The tail of a survey drone's body is a hollow shell of thin bonded skins. One upright web on the centreline has to hold top and belly apart. Datum: aircraft frame, x aft, z up, in mm.

- Skins' inner faces, top / belly: 44 / -54 at x = 153.5; 34 / -48 at 200; 18 / -37 at 265; 6 / -27 at 315; -4 / -18 at 362.
- In front stands a 3 mm bulkhead, rear face at x = 153.5, with an upright slot 3.2 wide and 20.2 high centred at z = -20.
- Behind, a foam edge strip starts at x = 362.
- A thin two-wire lead crosses from one side to the other near x = 200, z = -6.
- Load: about 12 N of air load from the skins at 3 g.
- Every gram in the tail upsets the balance.
- 100 a year.

A 12 N load spread along 208 mm asks for stiffness and a bonding edge, not strength. Birch plywood of 3 mm gives both, and the laser cuts the curved outline and the openings in one go.

The outline follows the skins with 0.1 mm left for glue, tapering from 99 mm deep at the bulkhead to 14 mm at the foam strip. A tab 20 mm high reaches 3 mm forward, through the bulkhead's slot, so the rib finds its own height and stands on the centreline while the glue sets.

Three round holes save weight where the web is deep enough: 60, 38 and 17 mm across, at x = 200, 265 and 315. About 7 mm of wood or more stays between each hole and the skins. The switch lead crosses through the largest, so it needs no hole of its own.

CAD program (CadQuery, mm):

```python
"""Tail rib, drawn flat: x is the aircraft's x, y is the aircraft's z, and the thickness is centred on z = 0, the aircraft's centreline."""

import math
import cadquery as cq

TOP, BELLY = 1, -1
GLUE = 0.1  # bond line
STATIONS = [  # y; x and z of the leading and the trailing edge; crown, belly, and the fullness of each toward the tail
    (0, -242, 400, 4, -10, 71, 64, 1.1, 2.3),
    (110, -233, 393, 5, -10, 68, 61, 1.1, 2.3),
    (220, -213, 371, 6, -10, 60, 50, 1.1, 2.3),
    (330, -190, 334, 7, -10, 49, 38, 1.2, 2.3),
    (490, -141, 267, 7, -10, 36, 31, 1.6, 2.3),
    (600, -106, 226, 5, -8.5, 29, 21, 1.6, 2.5),
    (700, -74, 213, 2, -6, 24, 14, 1.5, 2.8),
    (800, -41, 221, -1.5, -4, 21, 11, 1.5, 3),
    (900, -7, 245, -4, -3.2, 19, 9.5, 1.5, 3),
    (1000, 27, 270, -6, -3, 18.2, 9, 1.5, 3),
    (1300, 133, 345, -7.5, -3.3, 16, 7.5, 1.5, 3),
    (1400, 175, 370, -8, -3.4, 14.7, 6.6, 1.55, 3),
    (1500, 240, 395, -8, -3.5, 12, 5, 1.6, 3),
    (1600, 320, 412, -7, -3.6, 7, 3.5, 1.6, 3),
]
TAIL_STRIPS = {"body": (0.97, 0.99)}  # from and to, along the aerofoil
PLY = 3
TAB = 20
RIM = 8  # wood left round a lightening hole
REAR_BULKHEAD_X = 152


def row_at(rows, place, level_start=False):
    """The row of a table at any place of its first column, on curves that never overshoot."""
    k = max(i for i, row in enumerate(rows[:-1]) if row[0] <= place)
    rates = [[(v - u) / (b[0] - a[0]) for u, v in zip(a, b)] for a, b in zip(rows, rows[1:])]
    slopes = [[0 if level_start else rate for rate in rates[0]],
              *([2 * p * q / (p + q) if p * q > 0 else 0 for p, q in zip(a, b)] for a, b in zip(rates, rates[1:])), rates[-1]]
    h = rows[k + 1][0] - rows[k][0]
    t = (place - rows[k][0]) / h
    return [(1 + 2 * t) * (1 - t) ** 2 * a + t * (1 - t) ** 2 * h * p + t * t * (3 - 2 * t) * b + t * t * (t - 1) * h * q
            for a, b, p, q in zip(rows[k], rows[k + 1], slopes[k], slopes[k + 1])][1:]


# the skins close in away from the centreline, so the rib's faces set its outline
station = row_at(STATIONS, PLY / 2, level_start=True)


def mould(t, side):
    """A point (x, z) of the reflexed aerofoil on the skin's inside; t squared is the share of the chord."""
    nose, tail, nose_z, tail_z, crown, belly, crown_fullness, belly_fullness = station
    depth, bluntness, fullness = (crown, 2.6, crown_fullness) if side == TOP else (-belly, 1 + 1.6 * crown / belly, belly_fullness)
    s = t * t
    shape = t * (1 - s) * (bluntness * (1 - s) ** 3 + 8.25 * s * (1 - s) ** 2 + 7.8 * s * s * (1 - s) + fullness * s ** 3)
    return nose + (tail - nose) * s, nose_z + (tail_z - nose_z) * s + depth * shape


def height(x, side):
    nose, tail = station[:2]
    return mould(math.sqrt((x - nose) / (tail - nose)), side)[1]


# web between the skins
start = REAR_BULKHEAD_X + PLY / 2
end = mould(TAIL_STRIPS["body"][0], TOP)[0] - GLUE
places = [start + (end - start) * (1 - math.cos(math.pi * k / 44)) / 2 for k in range(45)]
low = [(x, height(x, BELLY) + GLUE) for x in places]
high = [(x, height(x, TOP) - GLUE) for x in places]

# half the thickness, mirrored at the end
rib = (
    cq.Workplane("XY")
    .spline(low)
    .lineTo(*high[-1])
    .spline(high[::-1])
    .close()
    .extrude(PLY / 2)
)

# tab into the rear bulkhead
tab = cq.Workplane("XY").moveTo(REAR_BULKHEAD_X + 1, -20).rect(PLY + 2, TAB).extrude(PLY / 2)
rib = rib.union(tab)

# lightening holes
for x in (200, 265, 315):
    bottom, top = height(x, BELLY), height(x, TOP)
    diameter = min(round(top - bottom) - 2 * RIM, 60)
    hole = cq.Workplane("XY").moveTo(x, round((bottom + top) / 2)).circle(diameter / 2).extrude(PLY / 2)
    rib = rib.cut(hole)

result = rib.mirror("XY", union=True)
```
